- Holds a servo motor 60 mm off a motor plate, over the coupling that joins its shaft to a long drive shaft.
- Datum: the plate's face, z = 0, with z toward the motor.
- Plate: 95 mm pilot bore; four M8 threads on a 130 mm circle, at 45°.
- Motor: pilot 95 mm × 3 mm, flange 110 mm square, four M8 clearance holes on the same circle; 7 kg, 228 mm long.
- The coupling is 40 mm across and reaches up to z = 35. Its set screw faces +x at z = 26.5 and is tightened with the motor in place.
- Neighbouring motors, fitted later, begin 105 mm from the axis toward +x and +y.
- Peak motor torque 7.5 N m.
- Dusty workshop; 20 a year.

Motor and shaft must share one axis, so both pilots belong on one round piece. Turned from 6061-T6 bar, they can be cut true to each other. Four separate posts would leave the centring to the screws.

A 94.94 mm spigot, 3 mm high, enters the plate. At the other end a 95 mm counterbore, 4 mm deep, takes the motor's 3 mm pilot without touching its floor. Between them a 70 mm bore leaves 15 mm round the coupling.

The outside is 146 mm, which keeps 3.5 mm of metal outside the four 9 mm holes and 32 mm to the neighbouring motors. Long M8 screws pass motor and stand-off together into the plate, so the piece needs no threads. A 10 mm radial hole at z = 26.5 lets the hexagon key reach the coupling's screw before the next motor closes that side. Left open, this hole would let workshop dust in to the coupling and on through the plate's bore. So a plain rubber plug, 11 mm across and 10 mm long, is pressed in flush when the screw is tight, before the next motor is fitted. The hole is 38 mm long, so the plug ends 28 mm short of the bore and can't touch the coupling.

The part in FreeCAD (millimetres):

```python
"""Stand-off."""

import math
import FreeCAD as App
import Part
from FreeCAD import Vector

STOCK = 3  # how far the cutters of drilled holes start above the face
LEAD = 0.5  # lead-in chamfer of seats, spigots and shaft ends
SLIP = 0.03  # the spigot's radius is so much under its seat's
CLEAR = {3: 3.4, 4: 4.5, 5: 5.5, 6: 6.6, 8: 9, 10: 11, 12: 13.5, 16: 17.5, 20: 22}
X = Vector(1, 0, 0)
Z = Vector(0, 0, 1)
ORIGIN = Vector(0, 0, 0)


def polar(r, angle):
    return r * math.cos(math.radians(angle)), r * math.sin(math.radians(angle))


def ring(pcd, n):
    """A bolt circle that straddles the x axis."""
    return [polar(pcd / 2, 180 / n + 360 * k / n) for k in range(n)]


def spun(points):
    """The solid of an outline of (radius, height) points about z."""
    outline = Part.makePolygon([Vector(r, 0, z) for r, z in points + points[:1]])
    return Part.Face(outline).revolve(ORIGIN, Z, 360)


SERVO_WRIST_PILOT = 95
SERVO_WRIST_PCD = 130
PILOT = 3  # height of a servo's pilot
H_BACK = -115
H_PLATE_T = 15
H_STAND = 60  # the middle servo stands off, over its coupling
COUPLING_X = -165
COUPLING_LOCKS = (8.5, 42)

spigot = SERVO_WRIST_PILOT / 2 - SLIP
body = 146 / 2
bore = 70 / 2
seat = SERVO_WRIST_PILOT / 2
seat_z = H_STAND - PILOT - 1

stand_off = spun([
    # outside, upward
    (spigot - LEAD, -PILOT),
    (spigot, -PILOT + LEAD),
    (spigot, 0),
    (body - LEAD, 0),
    (body, LEAD),
    (body, H_STAND - LEAD),
    (body - LEAD, H_STAND),
    # bore, downward
    (seat + LEAD, H_STAND),
    (seat, H_STAND - LEAD),
    (seat, seat_z),
    (bore + LEAD, seat_z),
    (bore, seat_z - LEAD),
    (bore, -PILOT + LEAD),
    (bore + LEAD, -PILOT),
])

# servo screws
holes = [
    Part.makeCylinder(CLEAR[8] / 2, H_STAND + 0.1 + STOCK, Vector(x, y, -0.1), Z)
    for x, y in ring(SERVO_WRIST_PCD, 4)
]

# way for the key
key_z = H_BACK - H_PLATE_T - COUPLING_X - COUPLING_LOCKS[0]
holes.append(Part.makeCylinder(10 / 2, 40 + STOCK, Vector(body - 40, 0, key_z), X))  # a rubber plug shuts it when the coupling's screw is tight

result = stand_off.cut(holes)
Part.show(result)
```
